A lance carries a motor that spins a spray disc. Two half shells house the motor and join it to the lance tube; this is the half at +y, and they meet at y = 0. Datum: the motor's axis is z, up.

- Motor 42 mm across, 40 long, its face at z = -3.5, with M3 screws from below at x = ±12.5. These also hold a feed cone against z = -6. The spindle needs 8 mm.
- A trim ring of about 56 mm bore lies from z = -6 to 6.
- Tube: 22 mm, its axis from (0, 0, 24) rising 43° toward +x. It ends 42 mm along and has a 4.2 mm cross hole at 66.
- The other half takes 2.9 mm tapping screws.
- Up to 14,000 rpm; spray and washing.
- 40,000 a year.

Splitting the housing along the plane of motor and tube lets both be laid in from the side, and this half leaves its mould without slides; the other will too, once it has the same strips under the motor. PA6-GF30 is stiff enough for a fast disc.

The can is 58 mm across with 2.5 mm walls and runs into a tapered neck round the tube. The shell grips what it holds on narrow lands: two ribs round the motor, at z = 1 and 16, and a rib and the neck's mouth round the tube. So the rest of the hollow needs no close sizes. The floor takes the motor's screws on two pads, shared with the other half. Both run on to the can's wall as flat strips 7 mm wide at z = -3.5, without draft and polished along the draw. Pads that ended 3.5 mm from the parting plane would stand up to 0.3 mm above the floor behind them and lock the mould's core in. The other half's designer is asked for the same strips.

A 4.1 mm peg enters the tube's cross hole, so the housing can neither turn nor slide off. Three ears with 3.4 mm holes take the closing screws: one behind the motor and two astride the neck, beside the peg. Below z = 6 the can steps in to 55 mm for the ring. The floor leans 0.6° for draft, and long inside corners are rounded.

CAD program (build123d, mm):

```python
"""Atomiser shell A."""

import math
from build123d import *

COVE, RIB_COVE = 1.4, 1.1  # radii of the mouldings' inside corners and of their ribs' roots
CLEAR = {3: 3.4, 4: 4.5, 5: 5.5, 6: 6.6, 8: 9}  # clearance holes, ISO 273 medium
PILOT = {2.9: 2.3, 4.2: 3.3}  # for tapping screws
LANCE_D = 22
NECK_ANGLE = 43
NECK_Z = 24
NECK_L = 88
NECK_PEG = 66
TUBE_END = 42
CAN_D = 58
RING_H = 12
SHELL_WALL = 2.5
SPIN_MOTOR = (42, 40)
MOTOR_SCREW_R = 12.5


def tan(degrees):
    return math.tan(math.radians(degrees))


def polar(r, degrees):
    return r * math.cos(math.radians(degrees)), r * math.sin(math.radians(degrees))


def outline(points, radius=0):
    """A polygon as a face in XY; a third number on a point rounds that corner by itself."""
    clockwise = sum(a[0] * b[1] - a[1] * b[0] for a, b in zip(points, [*points[1:], points[0]])) < 0
    face = Face(Wire.make_polygon([(p[0], p[1], 0) for p in points[::-1 if clockwise else 1]]))
    for p in points:
        if r := p[2] if len(p) > 2 else radius:
            face = face.fillet_2d(r, [face.vertices().sort_by_distance((p[0], p[1], 0))[0]])
    return face if face.normal_at().Z > 0 else -face


def turned(profile, at=Plane.XY, mode=Mode.ADD):
    """Revolves an outline of (radius, z) about the z axis of a plane."""
    return revolve(at.location * Plane.XZ.location * outline(profile), Axis(at.origin, at.z_dir), mode=mode)


def cone(d, start, end, draft=0):
    """A round solid from one point to another, d across at the start."""
    way = Vector(end) - Vector(start)
    plane = Plane(start, z_dir=way)
    if draft:
        return Solid.make_cone(d / 2, d / 2 - way.length * tan(draft), way.length, plane)
    return Solid.make_cylinder(d / 2, way.length, plane)


def boss(d, start, end, draft=0):
    add(cone(d, start, end, draft))


def drilled(holes):
    """Cuts a list of holes, each (diameter, mouth, direction, depth[, how it is finished])."""
    add([cone(d, at, Vector(at) + Vector(way).normalized() * depth) for d, at, way, depth, *_ in holes], mode=Mode.SUBTRACT)


UP = (0, 0, 1)


def sideways(y, way):
    """A sketch plane at y that faces +y or -y; its x is the housing's."""
    return Plane((0, y, 0), x_dir=(1, 0, 0), z_dir=(0, way, 0))


NECK = Plane((0, 0, NECK_Z), (0, 1, 0), (polar(1, NECK_ANGLE)[0], 0, polar(1, NECK_ANGLE)[1]))
SHELL_EARS, EAR_T = [(-CAN_D / 2 - 3.5, 24), *((p.X, p.Z) for p in (NECK.from_local_coords((0, way * 23.5, NECK_PEG)) for way in (1, -1)))], 6.5
SHELL_EAR_D, SHAFT_WAY = 11, 8
FEED_SCREWS, DISC_MOTOR_Z = [(-MOTOR_SCREW_R, 0), (MOTOR_SCREW_R, 0)], SHELL_WALL - RING_H / 2


def atomiser_form():
    r, foot, top = CAN_D / 2, -RING_H / 2, SPIN_MOTOR[1] + 10
    with BuildPart() as form:
        turned([(0, foot), (r - 4, foot), (r - 1.5, foot + 0.8), (r - 1.5, -foot), (r, 0.6 - foot), (r, top - 10, 8), (r - 13, top, 10), (0, top + 1)])
        turned([(0, 0), (23, 0), (19, NECK_L - 9), (LANCE_D / 2 + 2, NECK_L - 0.6), (LANCE_D / 2 - 1, NECK_L + 0.3), (0, NECK_L + 0.3)], NECK)
    return form.part


def round_rib(root, tip, z):
    """A rib in the revolved outline of a hollow, with leaning flanks and coved roots."""
    return [(root, z - 1.4, RIB_COVE), (tip, z - 0.8), (tip, z + 0.8), (root, z + 1.4, RIB_COVE)]


def shell_floor(side):
    """It leans for draft, but for the screws' seats."""
    return Plane((0, 0, -RING_H / 2), (1, 0, 0), (0, -side * tan(0.6), 1))


def atomiser_hollow(side):
    """The room in the housing, with the ribs that grip the motor and the tube."""
    r, foot, top, motor = CAN_D / 2 - SHELL_WALL, -RING_H / 2, SPIN_MOTOR[1] + 10 - SHELL_WALL, SPIN_MOTOR[0] / 2 + 0.05
    with BuildPart() as hollow:
        turned([(0, foot), (r - 1.5, foot), *round_rib(r - 1.5, motor, 1), (r - 1.5, 2 - foot), (r, 4 - foot, COVE), *round_rib(r, motor, 16), (r, top - 9, 6), (r - 12, top, 8), (0, top + 1)])
        split(bisect_by=shell_floor(side).offset(SHELL_WALL - 0.3))
        fillet(hollow.faces().sort_by(Axis.Z)[0].edges(), COVE)
        with Locations(*((x, 0, DISC_MOTOR_Z) for x, _ in FEED_SCREWS)):  # the motor's pads run on to the wall, so that the core can leave
            Box(7, CAN_D, RING_H, align=(Align.CENTER, Align.CENTER, Align.MAX), mode=Mode.SUBTRACT)
        turned([(0, 0), (23 - SHELL_WALL, 0), *round_rib(20.5 - SHELL_WALL, LANCE_D / 2, TUBE_END + 7), (19 - SHELL_WALL, NECK_L - 10, COVE),
                (LANCE_D / 2, NECK_L - 3 - SHELL_WALL / 2), (LANCE_D / 2, NECK_L + 2), (0, NECK_L + 2)], NECK)
        boss(SHAFT_WAY, (0, 0, foot - 1), (0, 0, 0))
    return hollow.part


side = 1

hole = CLEAR[3] if side > 0 else PILOT[2.9]
with BuildPart() as shell:
    add(atomiser_form())
    for x, z in SHELL_EARS:
        boss(SHELL_EAR_D, (x, 0, z), (x, side * EAR_T, z), 2)
    add(atomiser_hollow(side), mode=Mode.SUBTRACT)
    split(bisect_by=shell_floor(side))
    for x, y in FEED_SCREWS:
        boss(7, (x, y, -RING_H / 2), (x, y, 1 - RING_H / 2))  # flat seat for the feed cone, under the leaning floor
    boss(4.1, NECK.from_local_coords((side * 18.5, 0, NECK_PEG)), NECK.from_local_coords((side * 8.5, 0, NECK_PEG)), 0.6)  # peg in the tube
    split(bisect_by=sideways(0, side))
    drilled([*((hole, (x, 0, z), (0, side, 0), EAR_T) for x, z in SHELL_EARS), *((CLEAR[3], (x, y, -RING_H / 2), UP, SHELL_WALL) for x, y in FEED_SCREWS)])

result = shell.part
```
